A pump seal needs a holder that joins its carbon running ring to a thin metal bellows. Heights run from the bellows weld plane towards the running face.

- Bellows end plate: 0.2 mm thick, 119 mm rim, 0.4 mm flat land at height 0. From 118.2 mm inwards it bends into the holder at R3.4, to 0.9 mm deep at 111.4 mm diameter. Pressure presses it against the holder.
- Carbon ring: 116 mm (+0.02/0) outside, rear shoulder at height 3, running face at 12.6. A 113 mm tail reaches back past the shoulder.
- The face may wear 1.2 mm and must still stand clear of the holder.
- Outside diameter: 122 mm at most.
- Transmit 8 N m and seal 20.7 bar between ring and bellows, from -20 to 200 °C. Temperature changes should tip the ring as little as possible.
- Parts may be heated to 300 °C for assembly.
- Liquids: water, oils, mild chemicals. Quantity: 600 a year.

Steel grows more than carbon, so the grip must survive heat. A 115.65 mm H7 band gives 0.315 to 0.37 mm of interference. At 200 °C the steel outgrows the carbon by about 0.24 mm, and the rest still drives and seals. At 290 °C the ring drops in freely.

The material is 316L, turned from hollow bar with band and floor in one chucking, so that the ring sits square.

The band is 2.5 mm thick. A 2.5 mm wide undercut behind it leaves a 1.1 mm wall to the floor, so the band can grow evenly along its length. The floor's 113.6 mm bore passes the tail.

The mouth is rounded at R3.2, a little tighter than the plate, which therefore rolls onto it under pressure. A 0.5 mm weld lip with a round neck behind keeps heat in the seam. At 11 mm long, the holder stays 0.4 mm behind a fully worn face.

At the tightest fit the band is estimated at 186 MPa, and about 210 at -20 °C. The bar must be certified for a 205 MPa yield, and the band may still take a slight set in the cold.

The model, in CadQuery:

```python
"""Face retainer."""

from math import sqrt
import cadquery as cq

OUTER_D = 120.65
EDGE = 0.2  # broken edges
BELLOWS_OD = 119
PLATE_LAND = 0.4  # flat edge at which two plates meet; the weld goes 0.3 deep
SWEEP_D = BELLOWS_OD - 2 * PLATE_LAND
LIP = 0.5
NECK_WIDTH = 1.5
NECK_D = 117.4
MOUTH_R = 3.2
RING_OD = 116
SHRINK = 0.35  # interference; at 200 C the steel outgrows the carbon by 0.24
RETAINER_LENGTH = 11
RETAINER_BORE = 113.6
FLOOR_Z = 3  # the ring's shoulder lies here
UNDERCUT_D, UNDERCUT_WIDTH = 118.4, 2.5  # lets the band grow evenly along its length
BAND_D = RING_OD - SHRINK
MOUTH_DEPTH = MOUTH_R - sqrt(MOUTH_R ** 2 - ((SWEEP_D - RETAINER_BORE) / 2) ** 2)

shoulder = LIP + NECK_WIDTH

retainer = (
    cq.Workplane("XZ")
    # weld lip and backing arc
    .moveTo(BELLOWS_OD / 2, 0)
    .lineTo(SWEEP_D / 2, 0)
    .tangentArcPoint((RETAINER_BORE / 2, MOUTH_DEPTH), relative=False)
    # bore, floor, undercut and band
    .lineTo(RETAINER_BORE / 2, FLOOR_Z - EDGE)
    .lineTo(RETAINER_BORE / 2 + EDGE, FLOOR_Z)
    .lineTo(UNDERCUT_D / 2, FLOOR_Z)
    .lineTo(UNDERCUT_D / 2, FLOOR_Z + UNDERCUT_WIDTH)
    .lineTo(BAND_D / 2, FLOOR_Z + UNDERCUT_WIDTH)
    .lineTo(BAND_D / 2, RETAINER_LENGTH - EDGE)
    .lineTo(BAND_D / 2 + EDGE, RETAINER_LENGTH)
    # outside
    .lineTo(OUTER_D / 2 - EDGE, RETAINER_LENGTH)
    .lineTo(OUTER_D / 2, RETAINER_LENGTH - EDGE)
    .lineTo(OUTER_D / 2, shoulder + EDGE)
    .lineTo(OUTER_D / 2 - EDGE, shoulder)
    # neck behind the lip
    .lineTo((NECK_D + NECK_WIDTH) / 2, shoulder)
    .threePointArc((NECK_D / 2, LIP + NECK_WIDTH / 2), ((NECK_D + NECK_WIDTH) / 2, LIP))
    .lineTo(BELLOWS_OD / 2, LIP)
    .close()
    .revolve(360, (0, 0, 0), (0, 1, 0))
)

result = retainer
```
